A child pushes this pin in with the fingers to hold a toy robot's leg on. The leg then swings and slides on it for the life of the toy.

Measure from the seat face round the socket. The socket is hexagonal, 2.92 mm across flats at its mouth and 2.87 at 2.4 deep; behind that it opens to 3.5 round. A round lead-in, 3.7 wide at the seat, cuts the flats back, so that they hold only from 0.43 deep. At one of the three places a gear turns 3.6 below the seat. The leg is a plate from 0.4 to 2.2 above the seat, with a hole or slot 4.3 wide; round the left leg's slot its near face is sunk to 0.7. The robot's arm hangs 20.6 above the seat.

Worst load: 36 N sideways from the leg, when somebody holds the foot while the motor runs. The pin must not work loose. No grease. We need 300,000 a year, three to a robot.

Acetal slides well on a dry leg and springs back after being squeezed, so the pin is one acetal moulding.

The tip is 3 mm, a little larger than the hexagon, whose flats yield and grip it. Just past the 2.4 mm land a bead of 3.14 mm snaps into the wider bore and keeps the pin from creeping out. The tip ends at 3.4, clear of the gear.

The leg runs on a 4 mm shank, 2.5 long, which leaves 0.3 between plate and head. At worst, in the left leg's slot, the load acts 1.45 above the seat, and the flats hold the tip from 0.43 below it: 36 × 1.88 = 68 N mm. On the 3 mm tip with its bore of about 1.3 that is 26.5 MPa, less than half of acetal's strength of about 60.

The head is 6.6 across and 11.5 long, with eight flutes for the fingers. It is hollow, which keeps the moulding's walls thin.

The model, in build123d:

```python
"""Leg pin. Its hollow tip is pushed home in the socket, until the bead is through; the leg runs on the shank, under the fluted head."""

import math
from build123d import *

DRAFT = 1.0
RIB_DRAFT = 0.6
GAP = 0.3  # end play between moulded faces


def polar(radius, angle, about=(0, 0)):
    """A place at this radius, so many degrees anticlockwise from the y axis."""
    return about[0] - radius * math.sin(math.radians(angle)), about[1] + radius * math.cos(math.radians(angle))


SEAM = 22.8  # from the robot's middle to the near face of the leg's plate; CRANK_X is the seat, from there too
LEG_PLATE = 1.8
CRANK_X = SEAM - 0.4
PIN_D, PIN_TIP_D, PIN_TIP_L, PIN_HEAD_D, PIN_HEAD_L = 4, 3, 3.4, 6.6, 11.5
PIN_LAND, PIN_BEAD_D = 2.4, 3.14


def level(height):
    return height if isinstance(height, Plane) else Plane.XY.offset(height)


def disc(d, height, *places):
    """Circles of diameter d at a height, or on a plane."""
    with BuildSketch(level(height)) as sketch:
        with Locations(*(places or [(0, 0)])):
            Circle(d / 2)
    return sketch.sketch


def shape(corners, height, inset=0.0):
    """A polygon; a third number rounds that corner."""
    with BuildSketch(level(height)) as sketch:
        Polygon(*(corner[:2] for corner in corners), align=None)
        for corner in corners:
            if len(corner) > 2:
                fillet(sketch.vertices().sort_by_distance((*corner[:2], 0))[0], corner[2])
        if inset:
            offset(amount=-inset, kind=Kind.INTERSECTION)
    return sketch.sketch


def turned(profile, at=(0, 0)):
    """A round body from its half section (radius, height, and a corner's radius if any)."""
    plane = Plane((*at, 0), x_dir=(1, 0, 0), z_dir=(0, -1, 0))
    return Solid.revolve(shape(profile, plane).face(), 360, Axis((*at, 0), (0, 0, 1)))


shank = SEAM + LEG_PLATE + GAP - CRANK_X
with BuildPart() as part:
    add(turned([(0, 0), (PIN_TIP_D / 2, 0), (PIN_TIP_D / 2, -PIN_LAND), (PIN_BEAD_D / 2, -PIN_LAND - 0.2), (PIN_BEAD_D / 2, -PIN_LAND - 0.4), (PIN_TIP_D / 2 - 0.2, -PIN_TIP_L), (0, -PIN_TIP_L)]))
    extrude(disc(PIN_D, 0), shank)
    extrude(disc(PIN_HEAD_D, shank), PIN_HEAD_L, taper=RIB_DRAFT)
    for k in range(8):
        add(turned([(0, shank + 2), (0.3, shank + 2), (0.5, shank + PIN_HEAD_L), (0, shank + PIN_HEAD_L)], polar(PIN_HEAD_D / 2 + 0.1, 45 * k)), mode=Mode.SUBTRACT)
    extrude(disc(PIN_HEAD_D - 2.7, shank + PIN_HEAD_L), 1.2 - PIN_HEAD_L, taper=DRAFT, mode=Mode.SUBTRACT)
    extrude(disc(1.4, shank + 1.2), -shank - 1.2 - PIN_TIP_L, taper=DRAFT, mode=Mode.SUBTRACT)

result = part.part
```
